Thirty of these sprung fingers form a round socket that carries 1,250 A, and 80 kA at peak, from a breaker arm to a fixed contact. Six sockets per breaker and 600 breakers make 108,000 fingers a year.

Lengths run along the arm from a common zero:
- Arm head: a groove of 48 mm diameter from 3 to 14.5 mm, between collars of 54 mm; the front collar ends at 21 mm.
- Two carrier rings, 2.5 mm thick, starting at 1 and 37.5 mm: bore 56 mm, with 15 notches 6.4 mm wide and about 32 mm from the axis at their floor. Each notch holds two fingers.
- Four garter springs, 6 mm thick, centred 40.5 mm from the axis at 8, 17, 44.5 and 53.5 mm. Each pair presses one end of a finger with 26 N.
- Fixed contact: 49 mm diameter, entering from the front to between 45 and 35 mm.

The fingers must centre the contact, and stay on the arm when it is pulled out. Rooms see some condensation.

At 108,000 a year a small blanking die pays, so every feature lies in the outline of a flat 3 mm copper strip. Two fingers then fit a 6.4 mm notch. Silver plating keeps the contact faces conductive in damp air.

The finger touches at two pads, both 24 mm from the axis. The rear pad lies in the arm's groove, whose walls push the socket on and pull it off. The front pad is opened 0.5 mm by the 49 mm contact, and a sloping nose leads the contact in. Between the pads the edge steps back to 28 mm, which clears the 54 mm collar.

The front notch rests on its ring when the socket is empty. The rear notch is cut 1 mm deeper, so the springs press the heel on the arm and not on the ring. Four round seats keep the springs in place.

Between the front notch and the nearest spring seat 6.5 x 3 = 19.5 mm² remains: 1,250 / 30 / 19.5 = 2.1 A/mm².

The model, in OpenSCAD:

```openscad
// Tulip finger.

$fn = 96;

TULIP_LONG = 60;
TULIP_BORE = 48;
TULIP_SEAT = 48;
FINGER = 3;
FINGER_BACK = 41;
RING = 2.5;
RING_AT = [1, 37.5];
RING_BAND = [28, 32];
HEEL_PLAY = 1;  // over the rear ring, so that the garter springs press each heel on the arm head
GARTER_R = 40.5;
GARTER_D = 6;
GARTER_AT = [8, 17, 44.5, 53.5];

function polar(centre, radius, angle) =
    [centre[0] + radius * cos(angle), centre[1] + radius * sin(angle)];

function heading(a, b) = atan2(b[1] - a[1], b[0] - a[0]);

function about(middle, size) = [middle - size / 2, middle + size / 2];

function deflection(a, b, c) = (heading(b, c) - heading(a, b) + 540) % 360 - 180;

// The points of corner b, between its neighbours a and c.
function corner(a, b, c) =
    len(b) < 3 ? [b] :
    let (
        radius = b[2],
        turn = deflection(a, b, c),
        side = sign(turn),
        back = radius * tan(abs(turn) / 2),
        start = polar(b, back, heading(b, a)),
        centre = polar(start, radius, heading(a, b) + 90 * side),
        steps = ceil($fn * abs(turn) / 360)
    )
    [for (i = [0:steps]) polar(centre, radius, heading(a, b) - 90 * side + turn * i / steps)];

// A closed outline through corners [u, v] or [u, v, radius].
module outline(corners) {
    n = len(corners);
    polygon([
        for (i = [0:n - 1])
            each corner(corners[(i + n - 1) % n], corners[i], corners[(i + 1) % n])
    ]);
}

// x along the arm, y from its axis: a notch for each ring and the two contact pads inside, a seat for each garter spring outside.
function finger_corners() =
    let (
        seat = TULIP_SEAT / 2,
        tip = TULIP_BORE / 2,
        relief = RING_BAND[0],
        band = RING_BAND[1],
        r = GARTER_D / 2 + 0.2,
        rear_notch = about(RING_AT[0] + RING / 2, RING + 0.2),
        front_notch = about(RING_AT[1] + RING / 2, RING + 0.2),
        back = rear_notch[0],
        heel = rear_notch[1],
        front = front_notch[0],
        toe = front_notch[1],
        floor_y = GARTER_R - GARTER_D / 2,
        seats = [
            for (i = [len(GARTER_AT) - 1:-1:0])
                let (x = GARTER_AT[i])
                each [[x + r, FINGER_BACK], [x + r, floor_y, r], [x - r, floor_y, r], [x - r, FINGER_BACK]]
        ]
    )
    [
        [-2, relief, 1], [back, relief, 1], [back, band + HEEL_PLAY], [heel, band + HEEL_PLAY],
        [heel, seat, 1], [14, seat, 1], [14, relief, 1],
        [front, relief, 1], [front, band], [toe, band], [toe, tip, 3],
        [50, tip, 8], [TULIP_LONG, 32, 2], [TULIP_LONG, FINGER_BACK, 2],
        each seats,
        [-2, FINGER_BACK, 1.5]
    ];

linear_extrude(FINGER, center = true)
    outline(finger_corners());
```
